This door closes the front of an indoor electrical box. Datum: centre of its outer face, x along the hinge edge, y toward the latch.

- It rests on a case mouth 422.6 (x) by 466.6 (y) and overlaps it all round.
- Two hinge leaves, 40 wide, 15 high and 1.5 thick, are welded inside its edge at x = ±156.5. The pin axis is at y = −238, 19.3 below the outer face; the knuckles start 16.2 below it.
- A 2 mm latch at y = 229 to 231 passes through, sweeps x = −14.2 to 15.6 and hooks over the edge on the +x side.
- A screwdriver must reach a catch at (159.5, 18).
- The catch's bracket is welded inside and has 4.2 holes at (136.5, 19.5), (136.5, 53.5) and (192.5, 53.5).
- An M6 earth stud is welded inside at (−90, −212).
- The hinges carry only the door's own weight.
- 1,000 a year.

The hinges carry nothing but the door, so I keep it light: 1.5 mm DC01, about 2.7 kg, turret-punched, folded and powder coated. The pan is 432 x 476, which puts the hinge-side rim on the pin axis. The rim is 16 deep, just short of the knuckles. It stiffens the sheet and leaves 3.2 mm to the case all round, room for the 1.5 mm hinge leaves.

The latch slot runs from x = −16 to 16. That leaves 0.4 mm beside the latch at rest and 1.8 when it swings aside. The slot starts at y = 227.8 and runs out through the fold, so no thin strip is left at the edge. The screwdriver hole is 10 mm.

Three half-sheared pegs, 4 mm across and 0.6 high, fit the bracket's holes, so it needs no jig for spot welding. The corners keep a narrow relief for folding.

The model, in CadQuery:

```python
"""Door."""

import cadquery as cq

DOOR_W = 432
DOOR_L = 476
DOOR_RIM = 16
SHEET = 1.5
WALL = 2
PLAY, DOOR_GAP = 0.2, 3.2
Y_OUT = DOOR_L / 2 - SHEET - DOOR_GAP
Y_IN = Y_OUT - WALL
LATCH_SLOT = 32
RELEASE_AT, RELEASE_D = (159.5, 18), 10
DIMPLES, DIMPLE_D, DIMPLE_H = [(136.5, 19.5), (136.5, 53.5), (192.5, 53.5)], 4, 0.6

UP = (True, True, False)


def channel(length, width, height):
    """The plate with the two flanges that stand at its ends in x, bent at an inside radius of SHEET."""
    span = width - 4 * SHEET
    inside = (
        cq.Workplane("XY", origin=(0, 0, SHEET))
        .box(length - 2 * SHEET, span, height, centered=UP)
        .edges("|Y and <Z")
        .fillet(SHEET)
    )
    walls = (
        cq.Workplane("XY", origin=(0, 0, 2 * SHEET))
        .pushPoints([((SHEET - length) / 2, 0), ((length - SHEET) / 2, 0)])
        .rect(SHEET, width - 2 * SHEET - 2 * PLAY)
        .extrude(height - 2 * SHEET)
    )
    return (
        cq.Workplane("XY")
        .box(length, span, height, centered=UP)
        .edges("|Y and <Z")
        .fillet(2 * SHEET)
        .cut(inside)
        .union(walls)
    )


def pan(length, width, height):
    """A shallow pan with close corners, open toward +z."""
    ends = channel(width, length, height).rotate((0, 0, 0), (0, 0, 1), 90)
    return channel(length, width, height).union(ends)


slot_y0, slot_y1 = Y_IN - 3.5, DOOR_L / 2
openings = (
    cq.Workplane("XY")
    .moveTo(0, (slot_y0 + slot_y1) / 2)
    .rect(LATCH_SLOT, slot_y1 - slot_y0)
    .moveTo(*RELEASE_AT)
    .circle(RELEASE_D / 2)
    .extrude(-2 * SHEET)
)

# half-sheared pegs locate the catch bracket
dimples = cq.Workplane("XY").pushPoints(DIMPLES).circle(DIMPLE_D / 2).extrude(-DIMPLE_H)

result = (
    pan(DOOR_W, DOOR_L, DOOR_RIM)
    .rotate((0, 0, 0), (0, 1, 0), 180)
    .cut(openings)
    .union(dimples.translate((0, 0, -SHEET)))
    .cut(dimples)
)
```
